- Front cover of a humanoid robot's right shoulder; it moves with the shoulder and meets only light knocks.
- Datum: the shoulder's centre; x toward the trunk, y backward, z up.
- Inside it: a drive of 85 mm diameter, its axis along y through the datum, from y = -45 to 24.
- Bracket: front face at y = 22, with clearance holes at x = 42, z = ±30. Thread-forming screws of 2.9 mm come through them from behind, as far as y = 13.
- The arm's root plate swings behind the cover, between y = 31 and 43.
- A collar on the arm, hollowed to a radius of 66 mm about the datum and up to 76 mm across, sweeps round the cover. The arm swings about the y axis, from 10° toward the trunk, past hanging, to 130° outward.
- The cover goes on from the front, with the arm already in place and raised outward by 37°.
- The trunk's face lies at x = 53; the cover turns against it about the x axis.
- 40 a year, painted to match the trunk.

A collar sweeps round this cover, so its outside must be a ball. The drive's far edge lies √(42.5² + 45²) = 62 mm from the centre. An inside radius of 62.5 clears it, and a 2.5 mm wall makes 65, which leaves 1 mm to the collar.

Toward the trunk the ball runs out into a neck of 114 mm diameter that ends at x = 52, 1 mm from the trunk's face. The back is cut off at y = 30.5, just ahead of the swinging plate.

Two 9 mm posts grow from the wall to the bracket's face. Their pilot holes are 12 mm deep, and the screws bite over 9 mm.

The side toward the arm is open: a flat mouth 51 mm from the centre, square to an arm raised by 37°, with a 26 mm notch in its rim, and a rectangular opening below z = -40.

At 40 a year no mould pays, so it is sintered in PA12 and painted.

The model, in CadQuery:

```python
"""Shoulder cap right."""

import math
import cadquery as cq

WALL = 2.5  # printed covers
TAPPING_PILOT = 2.3
SHOULDER_X = 204
ARM_POSE = {"shoulder roll": (37, 36)}

ARMHOLE_X = (146, 151)
SHOULDER_ROLL_SEAT = (0, 24, 0)
CAP_R, CAP_SLOT, CAP_POSTS = 65, (30.5, 44), [(42, -30), (42, 30)]
SHOULDER_PAD = (2, 22)  # on the bracket between roll drive and hub, under the cap's posts: height, toe


def shoulder_egg(less=0):
    """A ball about the shoulder's centre that runs out toward the trunk."""
    r, end = CAP_R - less, SHOULDER_X - ARMHOLE_X[1] - 1 + less
    return (
        cq.Workplane("XY")
        .moveTo(-r, 0)
        .threePointArc((-r * math.sqrt(0.5), r * math.sqrt(0.5)), (0, r))
        .tangentArcPoint((end, r - 8), relative=False)
        .lineTo(end, 0)
        .close()
        .revolve(360, (0, 0, 0), (1, 0, 0))
    )


def cap_posts(a, b):
    posts = cq.Workplane("XZ", origin=(0, b, 0)).pushPoints(CAP_POSTS).circle(9 / 2).extrude(b - a)
    return posts.intersect(shoulder_egg(WALL / 2))


roll = math.radians(ARM_POSE["shoulder roll"][0])
rim = cq.Plane(origin=(0, 0, 0), xDir=(0, 1, 0), normal=(-math.sin(roll), 0, -math.cos(roll)))
notch = cq.Plane(origin=(0, 0, 0), xDir=(0, 1, 0), normal=(-math.cos(roll), 0, math.sin(roll)))
y = SHOULDER_ROLL_SEAT[1] - SHOULDER_PAD[0]

cap = shoulder_egg().cut(shoulder_egg(WALL))
cap = cap.cut(cq.Workplane("XZ", origin=(0, CAP_SLOT[0], 0)).rect(180, 180).extrude(CAP_SLOT[0] - 90))
cap = cap.cut(cq.Workplane(rim).workplane(offset=51).circle(160 / 2).extrude(90 - 51))
cap = cap.cut(
    cq.Workplane(notch)
    .workplane(offset=20)
    .center(0, 52)
    .placeSketch(cq.Sketch().rect(26, 16).vertices().fillet(5))
    .extrude(90 - 20)
)
# room for the hanging arm
cap = cap.cut(
    cq.Workplane("XY", origin=(20, 0.5, -90))
    .rect(100, 79)
    .extrude(90 - 40)
    .edges("|Z")
    .fillet(8)
)
cap = cap.union(cap_posts(-70, y))
cap = cap.cut(cq.Workplane("XZ", origin=(0, y, 0)).pushPoints(CAP_POSTS).circle(TAPPING_PILOT / 2).extrude(12))

result = cap
```
